Lower cover of a drone's motor pod. Datum: rotor axis at the arm tube's axis; x outward, z up, mm.

- Platform above: underside z = 25, M4 threads at (38, 0) and (-56, ±36).
- Arm tube in a 57 mm clamp ring, coming from -x. Clamp lugs at x = -113 to -77, down to z = -40; with screw heads they span y = -10 to 15.
- Controller case: x < -78, above z = 6.
- Leads turn inside, down to z = -19 near the middle and z = -16 at y = ±52, and out to y = ±64 above z = -10.
- A fixed skirt stands on the rim at z = 30, held by two 2.9 mm tapping screws at (-22, ±79).
- The motor sucks its cooling air through this part: 800 mm² or more.
- Position lamp: 16 mm neck, 27 mm bezel, facing outward.
- Must drop off downward with the motor in place.
- Rain, stones, rotor wash. 800 a year.

The shell is a bowl that comes off downward, so everything moulded opens along z. I mould it in PA6-GF30, which stays stiff near a warm motor and survives stones. The wall is 2 mm. The sides slope inward toward the floor, which gives draft, and inside corners have 1.25 mm radii.

The floor lies at z = -33, below the leads. The clamp's lugs reach lower, so they get a window. The inner end is cut away for tube and controller.

Three posts rise to the platform. Each is a well, 7.8 mm wide at its seat, so an M4 cap screw is driven from below and bears on 3 mm of plastic. Two solid posts in the rim take the skirt's tapping screws.

Air enters by seven slots of 38 × 4 mm, about 1040 mm² in all. They face down, out of the rain. The outer end has one flat, sloping face for the lamp, whose hole is drilled after moulding. The sprue sits under the floor, where its scar touches nothing.

The part in FreeCAD (millimetres):

```python
"""Pod shell."""

import math

import FreeCAD as App
import Part
from FreeCAD import Vector

CLEAR = {3: 3.4, 4: 4.5, 5: 5.5, 6: 6.6, 8: 9.0}  # ISO 273, medium
DRAFT = 0.7  # degrees, on mouldings
COVE, RIB_COVE = 1.25, 1  # radius of their inside corners, and at the roots of the three wells
UP, DOWN = Vector(0, 0, 1), Vector(0, 0, -1)
TUBE_D = 50
MOUNT_TOP = 31
MOUNT_T = 6
MOUNT_RING = 3.5
CLAMP_LUG = 9
CLAMP_SLIT = 2
CLAMP_FOOT = -40
CLAMP_SPAN = (-113, -77)
ESC_TO = -78
ESC_FOOT = 6
POD_WALL = 2
POD_RINGS = [(30, [(94, 23), (32, 84), (-32, 85), (-78, 62), (-136, 62)]), (-8, [(85, 25), (26, 74), (-30, 75), (-78, 57), (-133, 54)]),
             (-33, [(70, 24), (20, 32), (-30, 32), (-78, 27), (-117, 24)])]  # height, half outline
POD_BLEND = 7
POD_RIM = POD_RINGS[0][0]
POD_POSTS = [(38, 0), (-56, -36), (-56, 36)]
POD_VENT_X, POD_VENTS, POD_VENT_PITCH, POD_VENT = -8, 7, 9, (38, 4)  # the motor's air comes in by the floor
SKIRT_SCREWS = [(-22, -79), (-22, 79)]
LAMP_Z = -20
LAMP_NECK = 16


def block(xs, ys, zs):
    """A box between two values on each axis."""
    return Part.makeBox(abs(xs[1] - xs[0]), abs(ys[1] - ys[0]), abs(zs[1] - zs[0]), Vector(min(xs), min(ys), min(zs)))


def rod(at, along, d, length, end_d=None):
    """A cylinder, or with end_d a cone, from a point."""
    if end_d:
        return Part.makeCone(d / 2, end_d / 2, length, at, along)
    return Part.makeCylinder(d / 2, length, at, along)


def slot(at, reach, side):
    """A slot's face; reach goes from its middle to the centre of one end, side to its flank."""
    tip = Vector(reach).normalize() * side.Length
    a, b = at + reach + side, at + reach - side
    c, d = at - reach - side, at - reach + side
    return Part.Face(Part.Wire([
        Part.Arc(a, at + reach + tip, b).toShape(),
        Part.LineSegment(b, c).toShape(),
        Part.Arc(c, at - reach - tip, d).toShape(),
        Part.LineSegment(d, a).toShape(),
    ]))


def drafted(d, length):
    """The diameter that d grows to over length."""
    return d + 2 * length * math.tan(math.radians(DRAFT))


def inset(grid, wall, closed=False):
    """A grid of points moved by wall along the normals of the facets that meet in each."""
    moved = []
    for i, row in enumerate(grid):
        moved.append([])
        for j, point in enumerate(row):
            normals = [(grid[i + a][j] - point).cross(row[(j + b) % len(row)] - point).normalize() * (a * b) for a in (-1, 1) for b in (-1, 1)
                       if 0 <= i + a < len(grid) and (closed or 0 <= j + b < len(row))]
            mean = sum(normals, Vector()).normalize()
            moved[-1].append(point + mean * (wall * len(normals) / sum(mean.dot(n) for n in normals)))
    return moved


def at_height(a, b, z):
    return a + (b - a) * ((z - a.z) / (b.z - a.z))


def softened(points, length):
    """A closed wire through points, with every corner blended."""
    ends = [[corner + (p - corner).normalize() * length for p in (before, after)]
            for before, corner, after in zip([points[-1], *points], points, [*points[1:], points[0]])]
    edges = []
    for (a, b), corner, (c, _) in zip(ends, points, [*ends[1:], ends[0]]):
        bend = Part.BezierCurve()
        bend.setPoles([a, corner, b])
        edges += [bend.toShape(), Part.LineSegment(b, c).toShape()]
    return Part.Wire(edges)


def coved(room, mouth, radius=COVE):
    """The hollow of a moulding with its corners rounded, but for those of the mouth at that height."""
    return room.makeFillet(radius, [e for e in room.Edges if e.BoundBox.ZLength < 0.01 and e.BoundBox.ZMax < mouth - 0.01])


def coved_round(room, bosses, top, radius):
    """A hollow less the conical bosses that stand in it up to top, with their roots rounded."""
    rest = room.cut(bosses)
    roots = [e for f in rest.Faces if isinstance(f.Surface, Part.Cone) for e in f.Edges if e.BoundBox.ZMax < top - 1]
    return rest.makeFillet(radius, roots)


MOUNT_UNDER = MOUNT_TOP - MOUNT_T
CLAMP_Y = CLAMP_SLIT / 2 + CLAMP_LUG


def pod_ring(z, half):
    return [Vector(x, y, z) for x, y in [*half, *((x, -y) for x, y in reversed(half))]]


def pod_body(wall=0, past=0):
    """The bowl's outside, or with wall what lies so far within it."""
    rings = inset([pod_ring(*ring) for ring in POD_RINGS], -wall, closed=True)
    heights = (POD_RIM + past, None, POD_RINGS[-1][0] + wall)
    rings = [ring if z is None else [at_height(a, b, z) for a, b in zip(ring, rings[1])] for ring, z in zip(rings, heights)]
    middle = sum(p.z for p in rings[1]) / len(rings[1])
    rings[1] = [at_height(a, b, middle) for a, b in zip(rings[1], rings[0])]
    return Part.makeLoft([softened(ring, POD_BLEND - wall / 3) for ring in rings], True, True)


def pod_openings():
    """For the controller's case, the tube, the clamp's lugs and the cooling air."""
    openings = [
        block((-150, ESC_TO + 0.5), (-80, 80), (ESC_FOOT - 0.3, POD_RIM + 5)),
        block((CLAMP_SPAN[0] - 1, CLAMP_SPAN[1] + 1), (-CLAMP_Y - 4, CLAMP_Y + 6.5), (CLAMP_FOOT, 0)),
        slot(Vector(-150, 0, 10), Vector(0, 0, 20 / 2), Vector(0, (TUBE_D + 2 * MOUNT_RING + 2) / 2, 0)).extrude(Vector(40, 0, 0)),
    ]
    length, width = POD_VENT
    for i in range(POD_VENTS):
        x = POD_VENT_X + (i - (POD_VENTS - 1) / 2) * POD_VENT_PITCH
        vent = slot(Vector(x, 0, POD_RINGS[-1][0]), Vector(0, (length - width) / 2, 0), Vector(width / 2, 0, 0))
        openings.append(vent.extrude(Vector(0, 0, POD_WALL)))
    return openings


POD_POST_SEAT, POD_POST_D, POD_POST_BORE = MOUNT_UNDER - 3, 11.4, 7.8
NOSE_FLAT = [Vector(ring[1][0][0], 0, ring[0]) for ring in POD_RINGS[1:]]
LAMP_AT = at_height(*NOSE_FLAT, LAMP_Z)
LAMP_WAY = (NOSE_FLAT[0] - NOSE_FLAT[1]).normalize().cross(Vector(0, -1, 0))


def pod_cores():
    """The wells that the three screws are reached through."""
    cores = []
    for x, y in POD_POSTS:
        seat = Vector(x, y, POD_POST_SEAT)
        cores.append(rod(seat, DOWN, POD_POST_BORE, 60, drafted(POD_POST_BORE, 60)))
        cores.append(rod(seat, UP, CLEAR[4], MOUNT_UNDER - POD_POST_SEAT))
    return cores


def pod_moulding():
    posts = [rod(Vector(x, y, MOUNT_UNDER), DOWN, POD_POST_D, 60, drafted(POD_POST_D, 60)) for x, y in POD_POSTS]
    hollow = coved(pod_body(POD_WALL, 1), POD_RIM + 1)
    room = coved_round(hollow, posts, MOUNT_UNDER, RIB_COVE)
    # the screw bosses are 6 across at the rim and run on to the top of the hollow
    room = room.cut([rod(Vector(x, y, POD_RIM + 1), DOWN, drafted(6, -1), 31, drafted(6, 30)) for x, y in SKIRT_SCREWS])
    shell = pod_body().cut(room)
    shell = shell.cut(pod_cores())
    shell = shell.cut(pod_openings())
    return shell.cut([rod(Vector(x, y, POD_RIM), DOWN, 2.5, 10, 2.3) for x, y in SKIRT_SCREWS])


# the lamp's hole starts 1 mm outside the nose
shell = pod_moulding().cut(rod(LAMP_AT + LAMP_WAY, LAMP_WAY * -1, LAMP_NECK, POD_WALL + 2))

result = shell
Part.show(result)
```
